- Keeps rain and hosed water out between an electronics box and its lid, to IP66.
- Datum: centre of the box's mouth.
- The box's flange is 348 x 494 mm outside, with 32 mm corners. Its inner edge is rounded, so only the outer 14 mm or so is flat.
- Ten nut heads, 8 mm across, stand 2 mm above the flange. They centre on (±168, -170), (±168, 0), (±168, 170) and (±75, ±241). The lid lands on them.
- Both faces are formed plastic sheet, slightly uneven.
- The lid is opened for service, and must not need high screw forces.
- Quantity: 10 a year.

Uneven faces and light screws call for a soft seal: closed-cell sponge, 3 mm thick. The nut heads stop the lid at 2 mm, so the squeeze is one third however hard the screws are tightened.

The ring follows the flange's outer edge and is 15 mm wide, covering the flat seat. Its ten holes are 8 mm, the size of the nut heads, so the heads pass through and meet the lid directly. Between the holes and the inner edge, 5 mm of foam runs unbroken, about 4 mm of it on the flat. That is the sealing line, and water coming down a screw stays outside it.

Laser cutting from sheet needs no die for ten a year, and makes the ring in one piece without corner joints.

The model, in build123d:

```python
"""Box seal."""

from build123d import *

GASKET_T = 3
BOX_HALF = (156, 229)
BOX_R = 14
FLANGE = 18
RIM_NUT = (8, 5.9, 11)
RIM_SCREWS = [(s * (BOX_HALF[0] + 12), y) for s in (-1, 1) for y in (-170, 0, 170)] + [(x, s * (BOX_HALF[1] + 12)) for s in (-1, 1) for x in (-75, 75)]
CUT = Mode.SUBTRACT


def rim(grow):
    """The outline of the box at its mouth, grown all round."""
    return RectangleRounded(2 * (BOX_HALF[0] + grow), 2 * (BOX_HALF[1] + grow), BOX_R + grow)


with BuildPart() as seal:
    with BuildSketch():
        rim(FLANGE)
        with BuildSketch(mode=CUT):
            rim(3)
        with Locations(*RIM_SCREWS):
            Circle(RIM_NUT[0] / 2, mode=CUT)
    extrude(amount=GASKET_T)

result = seal.part
```
